A carriage runs along a field of valves and presses one of five actuators onto a valve. The mast hangs from the carriage's saddle and carries the actuators and their controls.

Positions are from the saddle's centre, to the right and up, in mm.

- Saddle: four M8 screws, 90 mm square.
- Actuator cheek, 10 mm thick, behind: M5 threads at 75, heights -485, -325 and -165.
- Air valves in front: M5 screws at ±35 and ±77 about (-130, -207). Electronics box behind: M5 screws at ±56 above and below (-125, -445). A 6 mm lead joins them near (-95, -339).
- Two 6 mm hoses pass back to each actuator near -5, at heights from -103 to -483, every 95.
- Cable-chain arm, 4 mm thick, welded to the front from 95 rightward, at -358.
- Tools must reach roller nuts at (±85, -42), and belt screws at 45 and 85, heights ±20.5, which shift by 14.
- An actuator pushes with 63 N, the lowest 509 below centre; 3 mm of give is allowed.
- Six a year.

Nearly everything here is a hole in one plane, so the mast is a flat plate, cut by laser from 6 mm 304 stainless steel. It is 310 mm wide and 595 mm high.

The push of the lowest actuator bends it below the saddle's lower screws, over 464 mm. The plate alone gives about 2 mm there (FL³/3EI), and the cheek behind it reduces that. At the row of screw and tool holes by the saddle about 227 mm of width remains, and the stress is about 21 MPa.

Five upright slots of 60 × 12 mm let each actuator's two hoses through beside it, and a 10 mm hole takes the lead. The cheek's holes are 6.6 mm for M5, so the actuators can be lined up with the valves. Two 26 mm holes admit a socket to the roller nuts, and four slots admit a key to the belt screws, so rollers and belt are set with the mast in place. Controls screw into M5 threads in the plate.

The model, in FreeCAD:

```python
"""Mast. A broad plate; at each row the hoses pass through a slot to the cylinder behind it.
Drawn in the machine's coordinates, x to the right and y up: the saddle's centre is at (1015, 1935).
The back lies on z = 0, against the saddle, and z points to the front."""

import FreeCAD as App
import Part
from FreeCAD import Vector

ROW_PITCH = 96
ROWS = [ROW_PITCH * k for k in (2, 1, 0, -1, -2)]
AXIS_Y = 220
AXES = {"head": Vector(4070, AXIS_Y, 1935), "scale": Vector(3778, AXIS_Y, 720)}
SADDLE_X = {"head": 1015, "scale": 520}
ROLLER_X = 85
ROLLER_Z = 41.65
NUT_POCKET = 26
SADDLE_SCREW = 45
CLAMP_X = 65
CLAMP_SCREW = (20, 20.5)
TENSION_TRAVEL = 14
HEAD_X = SADDLE_X["head"]
MAST_T, MAST_LOW, MAST_X, MAST_SHOULDER, MAST_SLOPE = 6, 1396, (830, 1140), 1862, 55
HOSE_SLOT_X, HOSE_SLOT_L, HOSE_SLOT_W, HOSE_SLOT_Z = 1010, 60, 12, [1832 - 95 * k for k in range(len(ROWS))]
COIL_X = 1065
COIL_BAR_W = 40
CHEEK_T = 10
CHEEK_SCREWS = (1450, 1610, 1770)
FEED_HOLE = 10
FEED_HOLE_Z = 1596
CHEEK_X = COIL_X + COIL_BAR_W / 2
TERMINAL_AT, TERMINAL_SCREWS = (885, 1728), [(x, y) for x in (-35, 35) for y in (-77, 77)]
BOX_AT = (890, 1490)
BOX_H = 130
BOX_SCREWS = [(0, -56), (0, 56)]
CLEAR = {3: 3.4, 4: 4.5, 5: 5.5, 6: 6.6, 8: 9}


def corners(x, y):
    return [(i * x, j * y) for i in (-1, 1) for j in (-1, 1)]


def hole(x, y, diameter):
    return Part.makeCylinder(diameter / 2, MAST_T, Vector(x, y, 0))


def slot(x, y, travel, width, angle=0):
    a, r = travel / 2, width / 2
    wire = Part.Wire([
        Part.LineSegment(Vector(-a, -r, 0), Vector(a, -r, 0)).toShape(),
        Part.Arc(Vector(a, -r, 0), Vector(a + r, 0, 0), Vector(a, r, 0)).toShape(),
        Part.LineSegment(Vector(a, r, 0), Vector(-a, r, 0)).toShape(),
        Part.Arc(Vector(-a, r, 0), Vector(-a - r, 0, 0), Vector(-a, -r, 0)).toShape(),
    ])
    solid = Part.Face(wire).extrude(Vector(0, 0, MAST_T))
    solid.rotate(Vector(0, 0, 0), Vector(0, 0, 1), angle)
    solid.translate(Vector(x, y, 0))
    return solid


SLIDING_CLAMP = [(CLAMP_X + x, z) for x, z in corners(*CLAMP_SCREW)]
BOX_ENTRIES = {(x, y * BOX_H / 2, 26): thread for x, y, thread in ((-30, 1, 16), (28, 1, 20), (30, -1, 16), (-30, -1, 16))}

left, right = MAST_X
head_z = AXES["head"].z
top = head_z + SADDLE_SCREW + 11

points = [(left, MAST_LOW), (right, MAST_LOW), (right, top), (left + MAST_SLOPE, top), (left, MAST_SHOULDER)]
outline = Part.makePolygon([Vector(x, y, 0) for x, y in points + points[:1]])
mast = Part.Face(outline).extrude(Vector(0, 0, MAST_T))
mast = mast.makeFillet(6, [e for e in mast.Edges if e.BoundBox.ZLength > MAST_T / 2])

cuts = [hole(HEAD_X + x, head_z + z, CLEAR[8]) for x, z in corners(SADDLE_SCREW, SADDLE_SCREW)]
# for the socket on the eccentric studs' nuts
cuts += [hole(HEAD_X + x, head_z - ROLLER_Z, NUT_POCKET) for x in (-ROLLER_X, ROLLER_X)]
# for the key, when the belt is tensioned
cuts += [slot(HEAD_X + x, head_z + z, TENSION_TRAVEL, CLEAR[6]) for x, z in SLIDING_CLAMP]
for middle, pattern in ((TERMINAL_AT, TERMINAL_SCREWS), (BOX_AT, BOX_SCREWS)):
    cuts += [hole(middle[0] + x, middle[1] + y, 5) for x, y in pattern]
cuts += [slot(HOSE_SLOT_X, z, HOSE_SLOT_L - HOSE_SLOT_W, HOSE_SLOT_W, 90) for z in HOSE_SLOT_Z]
# room to line the coils up with the rows
cuts += [hole(CHEEK_X + CHEEK_T / 2, z, CLEAR[6]) for z in CHEEK_SCREWS]
# for the lead from the board to the valve terminal
cuts.append(hole(BOX_AT[0] - next(iter(BOX_ENTRIES))[0], FEED_HOLE_Z, FEED_HOLE))

result = mast.cut(cuts)
Part.show(result)
```
